A wheeled grill cart has a welded frame of square tube. This part stiffens the corner where a leg meets the long top rail.

- Leg and rail are 40 mm square, 1.5 mm wall, in 304 stainless steel. They meet at 90°, with the leg running down. Datum: the inner corner between them.
- Load: parked with its brakes on along a 10° slope, the cart puts 320 N sideways on the wheel under the leg, 720 mm below the rail.
- The leg-to-rail weld bead runs through the datum corner.
- From 125 mm along the rail, its underside must stay free for a spanner.
- Nothing may stand out beyond the 40 mm width of the tubes.
- Outdoors, in rain; it must not hold water.
- 1,200 a year.

The corner sees 320 N × 0.72 m = 230 Nm. A plain flat plate would put its weld on one line of a 1.5 mm tube wall, so I fold a 25 mm flange along each leg of the triangle. The flanges lie flat on the tubes and spread the load, and they fit well inside the 40 mm width.

The part is 2 mm 304 sheet, laser cut and folded twice. Its legs are 100 mm long, which stays clear of the spanner room at 125 mm. From the corner to the sloping edge it is 78 mm, of which the gap at the corner takes 7 mm, so the plate is 71 mm deep there. Even if the corner weld carries nothing, the plate takes the whole moment in bending: 230 Nm on 2 x 71² / 6 = 1,680 mm³ gives 137 MPa, and 304 yields at about 210 MPa.

The two folds stop 5 mm short of the corner. That gap relieves the bends, lets the frame's weld bead pass and drains water. The sharp tips are cut back to 10 mm.

CAD program (CadQuery, mm):

```python
"""Gusset."""

import cadquery as cq

SHEET = 2
GUSSET, GUSSET_FLANGE = 100, 25


def folded(plane, t, start, end):
    """Sheet folded up into a flange, inside radius t, from start to end off the plane."""
    return (
        cq.Workplane(plane)
        .workplane(offset=start)
        .moveTo(0, GUSSET_FLANGE)
        .lineTo(0, 2 * t)
        .tangentArcPoint((2 * t, 0), relative=False)
        .lineTo(GUSSET, 0)
        .lineTo(GUSSET, t)
        .lineTo(2 * t, t)
        .tangentArcPoint((t, 2 * t), relative=False)
        .lineTo(t, GUSSET_FLANGE)
        .close()
        .extrude(end - start)
    )


blunt = 10
corner = (
    cq.Workplane("XY")
    .polyline([(GUSSET, blunt), (GUSSET, GUSSET), (blunt, GUSSET)])
    .close()
    .extrude(SHEET)
)
gusset = (
    folded("XZ", SHEET, -GUSSET, -5)
    .union(folded("YZ", SHEET, 5, GUSSET))
    .cut(corner)
)

result = gusset
```
